Behind a small tilting camera on a toy quadcopter goes this cover, which closes the housing and keeps the camera module pressed forward. All sizes are from the middle of the tilt axis: the housing's open rim lies in the plane of the axis, 15 × 11.4 mm with 2 mm corners and 1.2 mm walls, and its 3.4 mm round trunnions cross that plane from 6.3 mm outward on both sides; the module's flat back, 8 × 8 mm, is 1.5 mm ahead, and a ribbon 6 mm wide leaves it rearward. The body's wall stands 6.5 mm behind the axis, and two ribs come within 5.57 mm low down, while the housing turns through 90°. The yearly need is 200,000.

What limits this cover is the swing. Its back is therefore part of a cylinder of 5.5 mm radius round the tilt axis. It keeps 1 mm from the body's wall at every angle and clears the ribs, where a square box would catch.

It is moulded in ABS with a 1 mm wall, and opens straight forward, so the mould needs no slide. Two tongues, 12.5 mm wide and 0.9 mm thick, enter the front's rim by 0.9 mm with 0.05 mm of play and line up the halves for gluing, in height and sideways. The room inside the rim is 12.6 mm wide, so tongues of 8 mm would guide the cover only in height. Their outer corners have 0.8 mm radius, like the rim's inside. Behind the rim's plane the tongues run solid into the walls: standing free, each would leave a slit along the wall, 0.05 mm wide and 0.7 mm deep, which is too thin for the mould's steel. This makes the wall up to 1.95 mm thick at the seam, where a slight sink may show outside. Half-round notches at the sides fit over the trunnions with 0.05 mm to spare all round.

Two posts, 1.6 mm thick at the root, run forward from the back wall and end 1.2 mm ahead of the axis, 0.3 mm short of the module. They press it through foam tape, toward opposite corners of its back, and leave the middle free for the ribbon. That leaves through a slot of 6.6 × 1.2 mm in the back.

The tape is 0.5 mm thick and sits on the module's back under each post; closing the halves squeezes it to 0.3 mm. Posts that ran on to the module would only touch it and not press it: a slightly short post would leave it loose, and a long one would hold the seam open.

The model, in CadQuery:

```python
"""Camera back."""

import cadquery as cq

SIDE_WALL = 1.0
DRAFT = 1.0
POST_DRAFT = 0.7
CAMERA_FACE = (15, 11.4)
CAMERA_CORNER = 2.0
CAMERA_BACK = 5.5
CAMERA_WALL = 1.2
TRUNNION = 3.4
SENSOR_BACK = -1.5
SENSOR_FOAM = 0.3  # tape between each post and the module, squeezed from 0.5
RIBBON_SLOT = (6.6, 1.2)


def camera_back_form(depth):
    width, height = (size - 2 * (depth + 0.1) for size in CAMERA_FACE)
    plan = cq.Sketch().rect(height, width).vertices().fillet(CAMERA_CORNER - depth)
    barrel = cq.Workplane("YZ").circle(CAMERA_BACK - depth).extrude(9, both=True)
    return cq.Workplane("ZX").placeSketch(plan).extrude(CAMERA_BACK + 1, taper=DRAFT).intersect(barrel)


def make_camera_back():
    lip = CAMERA_FACE[1] / 2 - CAMERA_WALL - 0.05
    back = camera_back_form(0).cut(camera_back_form(SIDE_WALL))

    # what fits in the front's rim; the tongues are its upper and lower edges
    width, height = (size - 2 * (CAMERA_WALL + 0.05) for size in CAMERA_FACE)
    plug = cq.Sketch().rect(width, height).vertices().fillet(CAMERA_CORNER - CAMERA_WALL)
    tongues = (
        cq.Workplane("XZ", origin=(0, 0.5, 0))
        .placeSketch(plug)
        .extrude(1.4)
        .cut(cq.Workplane("XY").box(15, 4, 2 * (lip - 0.9)))
    )
    back = back.union(tongues)

    # the tongue's root reaches into the walls, so that no slit is left
    roots = (
        cq.Workplane("XZ", origin=(0, 2.9, 0))
        .pushPoints([(0, lip - 0.375), (0, -(lip - 0.375))])
        .rect(13, 1.05)
        .extrude(2.9)
    )
    back = back.union(roots)

    posts = (
        cq.Workplane("XZ", origin=(0, 4.4, 0))
        .pushPoints([(3, 2.2), (-3, -2.2)])
        .circle(1.6 / 2)
        .extrude(4.4 - SENSOR_BACK - SENSOR_FOAM, taper=POST_DRAFT)
    )
    back = back.union(posts)

    for side in (1, -1):
        trunnion = (
            cq.Workplane("YZ", origin=(5.5 * side, 0, 0))
            .circle((TRUNNION + 0.1) / 2)
            .extrude(3.5 * side)
        )
        back = back.cut(trunnion)

    ribbon_slot = cq.Workplane("XZ", origin=(0, 3, 0)).rect(*RIBBON_SLOT).extrude(-(CAMERA_BACK - 2))
    return back.cut(ribbon_slot)


result = make_camera_back()
```
